The moving electrode of a vacuum capacitor is a nest of thin copper cups, and this part joins it to the bellows above, passing 100 A rms and keeping air inside the bellows from the vacuum outside. Heights start at the flat back of the largest cup, 41.4 mm across: the bellows ends at 3 mm, with a plain neck 29.93 mm inside and 2 mm long, a guide tube 15.98 mm in diameter runs through on the axis, and at the end of the stroke a fixed core 29.3 mm across comes down to 5.5 mm. The guide tube pulls with up to 141 N, and a stalled drive adds 0.5 N m of twist. All joints are made in a vacuum furnace at 800 °C, for 3,000 units a year.

Current and pull pass through this one disc, and it seals the vacuum, so it is oxygen-free copper, turned so that bore and spigot share one axis.

The disc is 40 mm across, which keeps it on the flat of the cup's back, 0.7 mm inside the rounded corner. It is 3 mm thick to meet the bellows.

A spigot of 29.87 mm enters the bellows' neck with 0.03 mm all round, a gap that braze fills. It is 2 mm high, as long as the neck, and so stays 0.5 mm short of the core at full stroke. A 0.5 mm chamfer leads the bellows on.

The 16 mm bore runs through disc and spigot, so the guide tube is held over 5 mm. That joint has 251 mm² of area: 141 N gives 0.6 MPa, and 0.5 N m at 8 mm radius gives 0.25 MPa. A tight leak path matters more there than strength.

The part in OpenSCAD (millimetres):

```openscad
// Support plate.

$fn = 180;

BRAZE_GAP = 0.06;
EDGE = 0.3;
LEAD_IN = 0.5;
CARRIER_D = 40;
CARRIER_T = 3;
STEM_D = 16;
BELLOWS_BORE = 30;
PLATING = 0.036;
CUFF_D = round((BELLOWS_BORE - 2 * PLATING - BRAZE_GAP) * 100) / 100;  // spigots for its plated necks
CUFF_H = 2;

rotate_extrude()
    polygon([
        [STEM_D / 2, 0],
        [CARRIER_D / 2 - EDGE, 0],
        [CARRIER_D / 2, EDGE],
        [CARRIER_D / 2, CARRIER_T - EDGE],
        [CARRIER_D / 2 - EDGE, CARRIER_T],
        [CUFF_D / 2, CARRIER_T],
        [CUFF_D / 2, CARRIER_T + CUFF_H - LEAD_IN],
        [CUFF_D / 2 - LEAD_IN, CARRIER_T + CUFF_H],
        [STEM_D / 2, CARRIER_T + CUFF_H]
    ]);
```
